Nine joints in each photoresist pump need an insert that holds and seals the end of a 4 x 3 mm plastic tube, or 9,000 a year. The insert goes into a port whose mouth is a 5.6 mm bore 2.9 mm deep, followed by a cone at 30° to the axis that narrows from 4.7 mm to a 2.5 mm passage; outside, about 4 mm in front of that mouth, a nut with a 30° cone squeezes the tube onto the insert and drives it inward. It must seal against both tube and port at up to 0.2 MPa, leave the 2.5 mm passage open, shed no particles and resist photoresist, PGMEA, ethyl lactate and cyclohexanone.

One nut has to close two seals, so the sleeve has a cone at each end. The nut pinches the tube on the 30° nose, and the same push drives the tail 0.06 mm into the port's cone.

Behind the nose the sleeve swells to 4.58 mm, then narrows to a 3.98 mm waist. The tube is stretched over the bulge and shrinks into the waist, which keeps it from pulling off. It ends against a 5.25 mm flange. That is the outside of the stretched tube, so both fit the 5.6 mm bore.

The bore is 2.5 mm, as wide as the passage. It opens slightly toward the tail for draft. The whole sleeve is 8.7 mm long.

PFA resists the solvents and can be injection-moulded, which suits 9,000 a year. Two slides form the waist, so no mould line crosses either sealing cone. The gate sits on a flat of the flange, 2.35 mm from the axis, where its stub has 0.45 mm of room in the port.

The part in OpenSCAD (millimetres):

```openscad
// Tube sleeve.

$fn = 96;

DRAFT = 0.5;

// 4 x 3 tube
tube = 4;
tube_bore = 3;
bore = 2.5;
shank = 4.5;

NOSE_ANGLE = 30;
SLEEVE_GRIP = 6;
SLEEVE_FLANGE_L = 1;
SLEEVE_LIP = 0.4;
SLEEVE_TIGHT = 0.08;
TUBE_THINNING = 0.75;
GATE_FLAT_X = 2.35;
WAIST_Z = -2.4;
BULGE_H = 0.3;

// Across the tube where it is stretched over the sleeve.
bell_d = shank + (tube - tube_bore) * TUBE_THINNING;

// What a moulded wall of this height loses to draft.
function lean(height) = height * tan(DRAFT);

// The corner at which the sleeve's nose has grown to d.
function on_nose(d) = [d / 2, (tube_bore - d) / 2 / tan(NOSE_ANGLE)];

// The corner at which the sleeve's tail, and the cone that seats it, have narrowed to d.
function on_tail(d) =
    [d / 2, (d - bell_d) / 2 / tan(NOSE_ANGLE) - SLEEVE_GRIP - SLEEVE_FLANGE_L];

// The seat behind a bulge of this diameter, where the tube shrinks in again.
function waist(d) = [[d / 2 - BULGE_H, WAIST_Z], [d / 2 - BULGE_H, -SLEEVE_GRIP]];

// From the tip of the nose to the end of the tail.
function sleeve_outline() = concat(
    [[tube_bore / 2, 0], on_nose(shank + SLEEVE_TIGHT)],
    waist(shank + SLEEVE_TIGHT),
    [[bell_d / 2, -SLEEVE_GRIP], on_tail(bell_d), on_tail(bore + 2 * SLEEVE_LIP)]
);

module sleeve() {
    end = on_tail(bore + 2 * SLEEVE_LIP)[1];
    rotate_extrude()
        polygon(concat(
            [[bore / 2, 0]],
            sleeve_outline(),
            [[bore / 2 + lean(-end), end]]
        ));
}

difference() {
    sleeve();
    // a flat on the flange leaves room for the gate's stub
    translate([GATE_FLAT_X, -bell_d, -2 * SLEEVE_GRIP])
        cube([bell_d, 2 * bell_d, 2 * SLEEVE_GRIP + 1]);
}
```
